One of the two trunnions on which a robot's tool head tilts between the cheeks of its wrist. This one only bears load; cables pass through it.

Heights count outward from the tool head's seat.
- Seat: a recess of 96, 4 deep; six M10 threads on a 76 circle at 45° steps, omitting 0° and 180°; a 10 mm dowel at 180°.
- Bearing: tapered roller, 100 bore, from 20 to 45, then a 0.5 shim of 100.2 bore that the hub must hold down.
- Inner seal: bore 100, lip at 13 to 14.5. Outer seal: bore 115, lip at 49 to 51.
- Cables of 10 and 9, threaded through one after the other with plugs 19 across.
- Radial load: 13 kN in an emergency stop.
- Oil between the seals. 400 a year.

Everything here is concentric, so the hub is turned from 42CrMo4. The steel hardens well where the two lips run, and those tracks are ground.

From the seat outward it has a 96 pilot, a shallow cone that leads the inner seal on, and the 100.04 journal, which starts at 12, just before the lip. At 45.5 a collar of 115 follows. Its inner face holds shim and bearing; its rim is the outer seal's track and ends in a small cone at 53. No tool leaves a sharp corner between journal and collar, and a radius of 0.4 there would already lift the shim, which clears the journal by only 0.08 a side. So the collar's inner face has a relief groove right round the journal, 1 wide and 0.5 deep, with radii of 0.4; the one at the journal starts 0.1 behind that face, clear of the shim. The journal itself stays whole up to the collar, since the thin shim would drop into a groove there and lie off centre on its radius.

The bore is 40 mm: the second plug, 19 across, passes beside the first cable's 10 with room to spare. That leaves 12.5 mm of metal inside the screw holes.

Load is modest. 13 kN acts 32 mm from the seat and bends the journal with about 4 MPa. Six M10 screws through the full 53 mm hold the hub by friction, and one dowel hole, 11 deep, fixes its angle.

The part in build123d (millimetres):

```python
"""Tilt hub. z points outward from the tool head; its seat lies at z = -45, so z is the brief's height less 45."""

import math
from typing import NamedTuple
from build123d import *

PITCH = {3: 0.5, 4: 0.7, 5: 0.8, 6: 1, 8: 1.25, 10: 1.5, 12: 1.75, 16: 2, 20: 1.5, 24: 3, 36: 3}  # M20 and M36 are fine
CORE_DRILL = {3: 2.5, 4: 3.3, 5: 4.2, 6: 5, 8: 6.8, 10: 8.5, 12: 10.2, 16: 14, 20: 18.5, 24: 21, 36: 33}
CLEARANCE = {3: 3.4, 4: 4.5, 5: 5.5, 6: 6.6, 8: 9, 10: 11, 12: 13.5, 16: 17.5}
COUNTERBORE = {5: 10, 6: 11, 8: 15, 10: 18, 12: 20, 16: 26}
DRILL_POINT = 118
STOCK = 3  # left on a casting wherever it is machined
LEAD = 1  # chamfer at the mouth of a seat


def sign(way):
    return 1 if way[0] == "+" else -1


def opposite(way):
    return "+-"[way[0] == "+"] + way[1]


def point(way, level, spot=(0, 0)):
    k = "XYZ".index(way[-1])
    return Vector(*spot[:k], level, *spot[k:])


def facing(way, level, spot=(0, 0), turn=0):
    """The place on a face whose z looks out of that face."""
    return Location(Plane(point(way, level, spot), (0, 1, 0) if way[1] == "X" else (1, 0, 0), point(way, sign(way)))) * Rot(0, 0, turn)


def polar(radius, angle, centre=(0, 0)):
    return (centre[0] + radius * math.cos(math.radians(angle)), centre[1] + radius * math.sin(math.radians(angle)))


def circle_of(count, pitch_circle, centre=(0, 0), first=0):
    return [polar(pitch_circle / 2, first + 360 * k / count, centre) for k in range(count)]


class Holes(NamedTuple):
    """Like holes that start on one face. A tapped hole has its thread's d and depth."""

    name: str
    way: str
    level: float
    spots: list
    d: float
    depth: float
    kind: str = "drill"  # or "tap", "ream"
    through: bool = False

    @property
    def drill(self):
        return {"drill": self.d, "tap": CORE_DRILL.get(self.d), "ream": self.d - 0.2}[self.kind]

    @property
    def drilled(self):
        """How deep the drill's full diameter goes in a blind hole."""
        return self.depth + {"drill": 0, "tap": math.ceil(2.5 * PITCH.get(self.d, 0)), "ream": 0.6}[self.kind]


class Pocket(NamedTuple):
    """A milled round face or seat: the metal within d, from level up to height, goes."""

    name: str
    way: str
    level: float
    spots: list
    d: float
    height: float = STOCK
    fit: bool = False  # H7, with a lead-in
    cored: bool = False  # cast to within STOCK of its size
    boss: float = 0  # the diameter of a journal that stays standing in it


class Land(NamedTuple):
    """A milled flat between two opposite corners."""

    name: str
    way: str
    level: float
    low: tuple
    high: tuple
    height: float = STOCK
    corner: float = 10  # the cutter's radius


class Bolts(NamedTuple):
    """Screws whose heads bear at level and that clamp grip of metal."""

    name: str
    way: str
    level: float
    spots: list
    m: int
    length: int
    grip: float
    button: bool = False

    @property
    def clear(self):
        return Holes(self.name, self.way, self.level, self.spots, CLEARANCE[self.m], self.grip, through=True)

    @property
    def clear_from_joint(self):
        return self.clear._replace(way=opposite(self.way), level=self.joint)

    @property
    def joint(self):
        return self.level - sign(self.way) * self.grip

    @property
    def tapped(self):
        return Holes(self.name, self.way, self.joint, self.spots, self.m, math.ceil(self.length - self.grip + 1.5 * PITCH[self.m]), "tap")

    def tapped_through(self, thickness):
        return self.tapped._replace(depth=thickness, through=True)

    def sunk(self, height):
        return Pocket(self.name + " counterbores", self.way, self.level, self.spots, COUNTERBORE[self.m], height)


class Dowels(NamedTuple):
    """ISO 2338 pins, half in each piece of a joint; the piece that is put on comes from way."""

    name: str
    way: str
    level: float
    spots: list
    d: int = 8
    length: int = 16

    @property
    def below(self):
        return Holes(self.name, self.way, self.level, self.spots, self.d, self.length / 2 + 1, "ream")

    @property
    def above(self):
        return self.below._replace(way=opposite(self.way))


GEAR_WALL = 27
PRESS = 0.04
FRONT_BEARING, REAR_BEARING = (140, 210, 45), (120, 180, 38)  # 32028 X, 32024 X
TILT_BEARING = (100, 140, 25)  # 32920
HUB_SEAL = (115, 140, 12)
SEAL_LEAD = (2.5, 8)  # rise and length of a cone that leads a seal on; this hub takes only the length, and rises 2.04 from its pilot to its journal
SHIM = 0.5  # each pair of tapered bearings is set by a shim, picked in steps of 0.05 about this size
MOTOR_5_SEAT = 100
TILT_FLOOR = MOTOR_5_SEAT + GEAR_WALL
HUB_SEAT = 82
HUB_BORE, HUB_PILOT, HUB_CIRCLE, HUB_END, HUB_TOP = 40, 96, 76, HUB_SEAT - TILT_FLOOR, 8  # levels count from the bearing's outer end, 45 above the seat
WHEEL_BOLTS = Bolts("Wheel screws", "+Z", HUB_TOP, [spot for k, spot in enumerate(circle_of(12, HUB_CIRCLE)) if k % 6], 12, 70, HUB_TOP - HUB_END)
HUB_BOLTS = WHEEL_BOLTS._replace(name="Hub screws", spots=[spot for k, spot in enumerate(circle_of(8, HUB_CIRCLE)) if k % 4], m=10)
WHEEL_DOWELS = Dowels("Hub dowels", "+Z", HUB_END, circle_of(2, HUB_CIRCLE), 10, 20)
HUB_DOWEL = WHEEL_DOWELS._replace(spots=WHEEL_DOWELS.spots[1:])
FRONT_JOURNAL, REAR_JOURNAL, HUB_JOURNAL = ((size[0] + PRESS) / 2 for size in (FRONT_BEARING, REAR_BEARING, TILT_BEARING))  # n6
HUB_CONE = HUB_END + 4 + SEAL_LEAD[1]
HUB_NOSE = [(HUB_PILOT / 2 - 0.02, HUB_END, -0.5), (HUB_PILOT / 2 - 0.02, HUB_END + 4), (HUB_JOURNAL, HUB_CONE)]
HUB_RELIEF = [(HUB_JOURNAL, SHIM + 0.5, 0.4), (HUB_JOURNAL + 1, SHIM + 0.5, 0.4), (HUB_JOURNAL + 1, SHIM)]  # a groove in the collar's face, so that no corner radius lifts the shim
TILT_HUB = [(HUB_BORE / 2, HUB_END, 2), *HUB_NOSE, *HUB_RELIEF, (HUB_SEAL[0] / 2, SHIM, -0.5), (HUB_SEAL[0] / 2, HUB_TOP - 2), (HUB_SEAL[0] / 2 - 1, HUB_TOP), (HUB_BORE / 2, HUB_TOP, 3)]


def strokes(points):
    """The lines and arcs (start, end, centre) round points (u, v), each with a corner radius or a negative chamfer if it has one."""
    ends = []
    for k, (u, v, *r) in enumerate(points):
        here, r = Vector(u, v), r[0] if r else 0
        back, on = ((Vector(p[:2]) - here).normalized() for p in (points[k - 1], points[(k + 1) % len(points)]))
        half = math.radians(back.get_angle(on)) / 2
        cut = r / math.tan(half) if r > 0 else -r
        ends.append((here + back * cut, here + on * cut, here + (back + on).normalized() * (r / math.sin(half)) if r > 0 else None))
    runs = [run for a, b in zip(ends, ends[1:] + ends[:1]) for run in (a, (a[1], b[0], None))]
    return [run for run in runs if (run[1] - run[0]).length > 1e-6]


def outline(points):
    return Face(Wire([Edge.make_line(a, b) if c is None else Edge.make_three_point_arc(a, c + (a + b - c * 2).normalized() * (a - c).length, b) for a, b, c in strokes(points)]))


def oblong(low, high, r=0):
    return outline([(low[0], low[1], r), (high[0], low[1], r), (high[0], high[1], r), (low[0], high[1], r)])


def plane(axis, level):
    return {"X": Plane.YZ.offset(level), "Y": Plane.XZ.offset(-level), "Z": Plane.XY.offset(level)}[axis]


def prism(sketch, axis, start, end, mode=Mode.ADD, edge=0):
    """Extrudes a sketch along an axis; edge rounds the rim of its far end."""
    solid = extrude(plane(axis, start) * sketch, abs(end - start), dir=point(axis, end - start).normalized(), mode=Mode.PRIVATE).solid()
    if edge:
        solid = solid.fillet(edge, rim(solid, axis, end))
    return solid if mode == Mode.PRIVATE else add(solid, mode=mode)


def rim(solid, axis, level):
    return solid.edges().filter_by(lambda e: all(abs(tuple(e @ t)["XYZ".index(axis)] - level) < 1e-3 for t in (0, 0.4, 1)))


def spin(profile, axis="Z", spot=(0, 0), mode=Mode.ADD):
    """Revolves a profile of (radius, level) about an axis through spot."""
    solid = revolve(Plane.XZ * outline(profile), Axis.Z, mode=Mode.PRIVATE).solid().moved(facing("+" + axis, 0, spot))
    return solid if mode == Mode.PRIVATE else add(solid, mode=mode)


def cutter(cut):
    """What one feature takes away, with its level at z = 0."""
    r = cut.d / 2
    if isinstance(cut, Pocket):
        top, lead = cut.height, LEAD if cut.fit else 0
        if cut.boss:
            return spin([(cut.boss / 2, 0), (r, 0), (r, top + 0.1), (cut.boss / 2 - lead - 0.1 * lead, top + 0.1), (cut.boss / 2, top - LEAD)], mode=Mode.PRIVATE)
        return spin([(0, 0), (r, 0), (r, top - LEAD), (r + lead + 0.1 * lead, top + 0.1), (0, top + 0.1)], mode=Mode.PRIVATE)
    if cut.through:
        return spin([(0, -cut.depth - 0.5), (r, -cut.depth - 0.5), (r, 0.5), (0, 0.5)], mode=Mode.PRIVATE)
    tip = cut.drilled + cut.drill / 2 / math.tan(math.radians(DRILL_POINT / 2))
    foot = [(cut.drill / 2, -cut.drilled), (cut.drill / 2, -cut.depth), (r, -cut.depth)] if cut.kind == "tap" else [(r, -cut.drilled)]
    return spin([(0, -tip), *foot, (r, 0.5), (0, 0.5)], mode=Mode.PRIVATE)


def machine(cuts):
    """Takes faces and seats, and then holes, out of the part that is being built."""
    lands = [prism(oblong(c.low, c.high, c.corner), c.way[1], c.level, c.level + sign(c.way) * (c.height + 0.1), Mode.PRIVATE) for c in cuts if isinstance(c, Land)]
    faces, seats, holes = ([tool.moved(facing(c.way, c.level, spot)) for c in group for tool in [cutter(c)] for spot in c.spots] for group in (
        [c for c in cuts if isinstance(c, Pocket) and not c.fit], [c for c in cuts if isinstance(c, Pocket) and c.fit], [c for c in cuts if isinstance(c, Holes)]))
    for tools in (lands + faces, seats, holes):
        if tools:
            add(tools, mode=Mode.SUBTRACT)


def teeth(gear):
    """The toothed rim as the hob leaves it, with a gap at +x: involute flanks, and under them the path of the hob's rounded corner."""
    angle, m, pitch, root = math.radians(20), gear.module, gear.pitch, gear.root
    corner = (math.pi * m / 4 - 1.25 * m * math.tan(angle) + gear.backlash / 2) / pitch

    def half_gap(r):
        run, roll = math.sqrt(max(r * r - root * root, 0)), math.acos(min(pitch * math.cos(angle) / r, 1))
        involute = (math.pi * m / 4 - gear.shift * m * math.tan(angle) + gear.backlash / 2) / pitch + math.tan(roll) - roll - math.tan(angle) + angle
        rounding = 0.12 * m * max(1 - math.sqrt((r - root) / (0.75 * m)), 0) ** 2
        trochoid = corner + abs(math.atan(run / root) - run / pitch) - rounding / r
        return math.degrees(trochoid if run < (pitch - root) / math.tan(angle) else involute)

    radii, step, edges = [root + (gear.tip - root) * f for f in (0, 0.015, 0.06, 0.14, 0.28, 0.5, 0.75, 1)], 360 / gear.teeth, []
    for at in (k * step for k in range(gear.teeth)):
        rising = [Vector(polar(r, at + half_gap(r))) for r in radii]
        falling = [Vector(polar(r, at + step - half_gap(r))) for r in radii[::-1]]
        edges += [Edge.make_spline(rising), Edge.make_three_point_arc(rising[-1], polar(gear.tip, at + step / 2), falling[0]), Edge.make_spline(falling),
                  Edge.make_three_point_arc(falling[-1], polar(root, at + step), polar(root, at + step + half_gap(root)))]
    return prism(Face(Wire(edges), [Wire.make_circle(root - 0.6)]), "Z", gear.z0, gear.z1, Mode.PRIVATE)


HUB_HOLES = [HUB_BOLTS.clear_from_joint, HUB_DOWEL.above]
profile = TILT_HUB
cuts = HUB_HOLES
gear = None

with BuildPart() as piece:
    spin([(gear.root - 0.3 if gear and r == gear.tip else r, *rest) for r, *rest in profile])
    machine(cuts)
    if gear:
        add(teeth(gear))

result = piece.part
```
